Between a robot's turn motor and its tool lies a two-stage belt drive, and this is the large wheel on its middle shaft. From the middle plane of its belt, a 9 mm wide 3GT belt from an 18-tooth motor pulley at 10 to 3, the 8 mm shaft ends 14.2 mm below and has a 3 mm cross hole 10.2 mm below. A pinion with 18 mm flanges begins 6.1 mm above. The wheel turns in a pocket of 31 mm radius with its floor 7.7 mm below; a 20 mm wide hole in that floor goes down to 15.1. The belt is laid on slack before the motor is fitted. The torque peaks at 2 N m. The shop cuts no belt teeth, and 200 wheels are needed a year.

Ten to three from 18 teeth gives 60, a wheel 56.5 mm across its tips. It is sawn from ready-toothed 6061 bar and bored true to the teeth, since a bore off centre would make the belt's tension rise and fall.

There is no height above the wheel, so its hub points down into the hole in the floor. The hub is 17 mm in diameter and ends level with the shaft. A 3 mm spring pin through both carries the torque: 2 N m across an 8 mm shaft is 250 N at each side of the pin.

The slack belt needs something to lie on. The teeth therefore end below on a 50 mm spigot, and a bought 60 mm flange is staked to it. The flange clears the pocket's wall by 1 mm. The top has no flange, so the belt goes on from there, and the full teeth run 1.1 mm past its edge. A dish 46 mm wide and 6 deep lightens the wheel inside its rim.

CAD program (build123d, mm):

```python
"""Idler wheel."""

import functools
import math
from types import SimpleNamespace as Sizes
from build123d import *

LEAD_IN = 0.5
PLAY = 0.04  # comes off a spigot's diameter
PIN_D = 3
PITCH = 3
BELT_LAND = 0.38
GAP_R, GAP_DEPTH, GAP_FLANK, TOOTH_R = 0.9, 1.25, 9, 0.3  # the 3GT groove of every pulley: round bottom, depth, flank angle, rounded tips
NUT_TEETH = 48
PINION_TEETH = 16
WHEEL_TEETH = 60
TURN_TEETH = 18
LONG_BELT = Sizes(big=NUT_TEETH, small=PINION_TEETH, teeth=94, w=15, z=187.7, centres=91.7)
SHORT_BELT = Sizes(big=WHEEL_TEETH, small=TURN_TEETH, teeth=71, w=9, z=172.2, centres=43.3)
PINION = Sizes(belt=LONG_BELT, flange=18, hub=17, keyed=False)
PULLEY_FLANGE_T = 1.2
PULLEY_HUB_L = 7
PULLEY_SIDE, OPEN_SIDE = 0.65, 1.1  # from a belt's edge to a flange, and to the end of the full teeth where there is none
WHEEL_FLANGE = Sizes(belt=SHORT_BELT, d=60, seat=50)
RIM_FLANGE_T = 0.8
STAKE_W = 0.4
STAKE_H = 0.5
WHEEL_Z, WHEEL_W = SHORT_BELT.z - SHORT_BELT.w / 2 - PULLEY_SIDE, PULLEY_SIDE + SHORT_BELT.w + OPEN_SIDE + LEAD_IN
WHEEL_HUB, WHEEL_HUB_L, WHEEL_DISH, WHEEL_DISH_DEPTH = 17, 9, 46, 6
IDLER_D = 8
HUB_PIN_L = 16
IDLER_Z = WHEEL_Z - WHEEL_HUB_L


def polar(r, degrees):
    return r * math.cos(math.radians(degrees)), r * math.sin(math.radians(degrees))


def section(points):
    """A half section (r, z), to revolve about z."""
    return Face(Wire.make_polygon([(r, 0, z) for r, z in points]))


def pitch_r(teeth):
    return teeth * PITCH / (2 * math.pi)


def tip_r(teeth):
    return round(pitch_r(teeth) - BELT_LAND, 2)


@functools.cache
def toothed(teeth):
    """The section of a 3GT pulley; the first groove lies on +x."""
    centre, (across, inward) = GAP_R - GAP_DEPTH, polar(GAP_R, GAP_FLANK)
    mouth = across + (1 - centre + inward) * math.tan(math.radians(GAP_FLANK))
    with BuildSketch() as gap:
        with BuildLine():
            bottom = ThreePointArc((centre - inward, across), (-GAP_DEPTH, 0), (centre - inward, -across))
            Polyline(bottom @ 1, (1, -mouth), (1, mouth), bottom @ 0)
        make_face()
    with BuildSketch() as wheel:
        Circle(tip_r(teeth))
        with PolarLocations(tip_r(teeth), teeth):
            add(gap.sketch, mode=Mode.SUBTRACT)
        fillet(wheel.vertices().filter_by(lambda v: math.hypot(v.X, v.Y) > tip_r(teeth) - 0.01), TOOTH_R)
    return wheel.face()


def led_in(teeth, low, high):
    """Half section of a pulley's rim, from its lower face up; the chamfers lead the belt on."""
    r, edge = tip_r(teeth) + LEAD_IN, 2 * LEAD_IN
    return [(r - edge, low), (r, low + edge), (r, high - edge), (r - edge, high)]


def flanged_rim(flange, low, high, staked=False):
    """Half section of a rim from the end of its flange's spigot up; the teeth begin at low. Staking turns the spigot's edge out over the flange."""
    r, under, rim = (flange.seat - PLAY) / 2, low - RIM_FLANGE_T, led_in(flange.belt.big, low, high)
    end = under - STAKE_H
    stake = [(r - 0.1 - 2 * STAKE_W, end), (r - 0.1 - STAKE_W, under), (r - 0.1, end), (r + STAKE_W, end), (r + STAKE_W, under), (r, under)]
    return [*(stake if staked else [(r, end)]), (r, low), (rim[1][0], low), *rim[2:]]


def cross_hole(z):
    """For a spring pin, along x."""
    return Solid.make_cylinder(PIN_D / 2, 2 * HUB_PIN_L, Plane((-HUB_PIN_L, 0, z), z_dir=(1, 0, 0)))


def pulley_hub_z(pulley):
    return pulley.belt.w / 2 + PULLEY_SIDE + PULLEY_FLANGE_T


HUB_PIN_ZS = (WHEEL_HUB_L / 2 - 0.5, LONG_BELT.z + pulley_hub_z(PINION) + PULLEY_HUB_L / 2 - IDLER_Z)  # from the idler shaft's lower end


def wheel_outside(staked=False):
    """From the hub's end at z = 0 up."""
    rim = flanged_rim(WHEEL_FLANGE, WHEEL_HUB_L, WHEEL_HUB_L + WHEEL_W, staked)
    return [(WHEEL_HUB / 2 - LEAD_IN, 0), (WHEEL_HUB / 2, LEAD_IN), (WHEEL_HUB / 2, rim[0][1]), *rim]


staked = True

top = WHEEL_HUB_L + WHEEL_W
dish = [(WHEEL_DISH / 2, top), (WHEEL_DISH / 2, top - WHEEL_DISH_DEPTH), (IDLER_D / 2, top - WHEEL_DISH_DEPTH)]
with BuildPart() as wheel:
    extrude(toothed(WHEEL_TEETH), amount=top, dir=(0, 0, 1))
    revolve(section([(IDLER_D / 2, 0), *wheel_outside(staked), *dish]), Axis.Z, mode=Mode.INTERSECT)
    add(cross_hole(HUB_PIN_ZS[0]), mode=Mode.SUBTRACT)

result = wheel.part
```
